One part closes the base end of an oil cylinder on a model excavator's stick, and hinges it there. Distances run from the hinge pin along the cylinder.

- Hinge: a bronze bush, 8.03 mm outside and 10 mm long, pressed in; faces on each side stand 10.4 mm apart.
- Barrel: mild steel tube, 14 mm bore, 16.5 mm outside, starting at 30 mm and welded. Allow 1.5 mm for the bead.
- The retracted piston rests on this part at 32 mm.
- Oil at 4 MPa enters by an M3 banjo with a 5 mm copper seal. Its hose nut lies along the cylinder, close to the surface, and ends 12 mm from the port.
- Opposite the banjo, a pipe block seats on the 16.5 mm surface from 10.5 to 17.5 mm; its M2 screw at 14 mm enters 2.75 mm.
- Load 616 N when pushing, 462 N when pulling.
- 120 a year.

The banjo's nut would foul the weld if the cap were short. With the port at 16 mm, the nut ends at 28 mm and the bead begins at 28.5, so the cap's body runs up to 30 mm.

I turn it from mild steel, to weld to the barrel. The body has the barrel's 16.5 mm diameter, and its hinge end is a ball about the pin. Two flats bring the eye to 10 mm. The hole is reamed to 8 mm for the bush, and 2.6 to 4.2 mm of metal remains beside it: the 462 N pull over 74 mm² is 6 MPa.

A 13.95 mm plug centres the barrel and stops the piston at 32 mm. A 2.5 mm hole leads down its middle to the side port, which has a spot face for the copper seal. The port is cut after welding, so heat can't spoil it. Opposite sits a blind M2 thread for the pipe block, clear of the oil hole.

CAD program (OpenSCAD, mm):

```openscad
// Bucket base cap.

$fn = 96;
eps = 0.01;

RUN = 0.05;  // running play, taken off the shaft
LEAD_IN = 0.3;
BUSH = 8;

bore = 14;
barrel = 16.5;
ball = 8.25;
width = 10;
pin = BUSH;
shoulder = 10;
port = 16;
cap = 30;  // the cap's weld lies beyond the banjo's nut
spigot = 32;

// M3 oil ports, spot-faced for the banjos' copper seals
PORT = 3;
OILWAY = 2.5;
PORT_SEAT = [5.5, 0.5];
FEED_BLOCK_SCREW = 14;

r = barrel / 2;
plug = (bore - RUN) / 2;

function pitch(m) = lookup(m, [[2, 0.4], [3, 0.5]]);

// Blind hole up z, ending in the drill's point.
module drilled(d, depth) {
    rotate_extrude()
        polygon([[0, -eps], [d / 2, -eps], [d / 2, depth], [0, depth + 0.3 * d]]);
}

// Blind tapped hole up z, ending in its pilot drill's point.
module tapped(m, depth) {
    pilot = (m - pitch(m)) / 2;
    end = depth + 2 * pitch(m);
    rotate_extrude()
        polygon([
            [0, -eps], [m / 2, -eps], [m / 2, depth],
            [pilot, depth], [pilot, end], [0, end + 0.6 * pilot]
        ]);
}

module oil_port(depth) {
    deep = PORT_SEAT[1];
    translate([0, 0, -eps])
        cylinder(d = PORT_SEAT[0], h = deep + eps);
    translate([0, 0, deep])
        tapped(PORT, depth - deep);
}

module body() {
    rotate_extrude()
        polygon(concat(
            [for (i = [0:24]) let (a = -90 + i * 90 / 24) ball * [cos(a), sin(a)]],
            [
                [r, cap], [plug, cap],
                [plug, spigot - LEAD_IN], [plug - LEAD_IN, spigot],
                [0, spigot]
            ]
        ));
}

difference() {
    body();

    // flats beside the eye
    for (side = [0, 1])
        mirror([side, 0, 0])
            translate([width / 2, -r - 1, -ball - 1])
                cube([r + 1 - width / 2, 2 * r + 2, shoulder + ball + 1]);

    // pin
    rotate([0, 90, 0])
        cylinder(d = pin, h = width + 2 * eps, center = true);

    // oilway
    translate([0, 0, spigot])
        rotate([180, 0, 0])
            drilled(OILWAY, spigot - port);

    translate([-r, 0, port])
        rotate([0, 90, 0])
            oil_port(barrel / 2 - 1);

    // feed block's screw
    translate([r, 0, FEED_BLOCK_SCREW])
        rotate([0, -90, 0])
            tapped(2, 3.8);
}
```
